- This piece closes the top of a small rotating post and keeps its upper ball bearing on the pin.
- Datum: the pin's axis and its top end.
- Pin: 8 mm, chamfered to 7.2 mm at its end, with a 4.2 mm bore.
- Bearing: 688 (8 × 16 × 5), its inner ring about 10.5 mm across, 0.05 mm below the pin's end. The outer ring and a 19 mm sleeve turn round it and must not be touched.
- An M4 cap screw with a 7 mm head passes through and pulls with about 2.5 kN.
- Oil and fine dust; 300 a year.

The screw's pull must go into the pin and not through the balls. The cap is flat underneath and seats on the pin's end, which leaves 0.05 mm over the inner ring. If the ring creeps upward, the cap stops it.

Its 10.5 mm diameter covers the inner ring and ends before the seal and the turning parts. The bore is 4.5 mm, a normal clearance for M4. Between that bore and the pin's 7.2 mm end face lie about 25 mm², so 2.5 kN press with some 100 MPa. C45 carries that easily.

It is turned from bar in one chucking and blackened. It is 3 mm thick. The 1.4 mm chamfer leaves a 7.7 mm land, just enough for the screw's 7 mm head.

The part in build123d (millimetres):

```python
"""Post cap."""

import functools
from build123d import *

CLEARANCE = {2: 2.4, 2.5: 2.9, 3: 3.4, 4: 4.5, 5: 5.5, 8: 9}
POST_COLLAR = (10.5, 1)
POST_CAP_H = 3


class Notes:
    holes, outside, inside = [], [], []


def piece(build):
    """Builds a piece once, and notes its holes and outline on the function."""
    @functools.wraps(build)
    @functools.cache
    def make():
        Notes.holes, Notes.outside, Notes.inside = [], [], []
        part = build()
        make.holes, make.outside, make.inside = Notes.holes, Notes.outside, Notes.inside
        return part
    return make


def half_section(points):
    """The sketch of a round piece, from its (radius, z) corners."""
    with BuildSketch(Plane.XZ) as section:
        Polygon(*[p for p, q in zip(points, [None, *points]) if p != q], align=None)
    return section.sketch


def steps(rows, sign):
    """(radius, z) corners from rows (diameter, from, to, chamfer at from, chamfer at to)."""
    points = []
    for d, z0, z1, *edges in rows:
        a, b = (*edges, 0, 0)[:2]
        points += [(d / 2 - sign * a, z0), (d / 2, z0 + a), (d / 2, z1 - b), (d / 2 - sign * b, z1)]
    return [p for p, q in zip(points, [None, *points]) if p != q]


def turned(outside, inside=()):
    """Revolves a stepped outside, and a stepped bore that goes right through."""
    Notes.outside, Notes.inside = steps(outside, 1), steps(inside, -1)
    core = Notes.inside[::-1] or [(0, Notes.outside[-1][1]), (0, Notes.outside[0][1])]
    revolve(half_section(Notes.outside + core), Axis.Z)


@piece
def make_post_cap():
    with BuildPart() as cap:
        turned([(POST_COLLAR[0], 0, POST_CAP_H, 0, 1.4)], [(CLEARANCE[4], 0, POST_CAP_H)])
    return cap.part


result = make_post_cap()
```
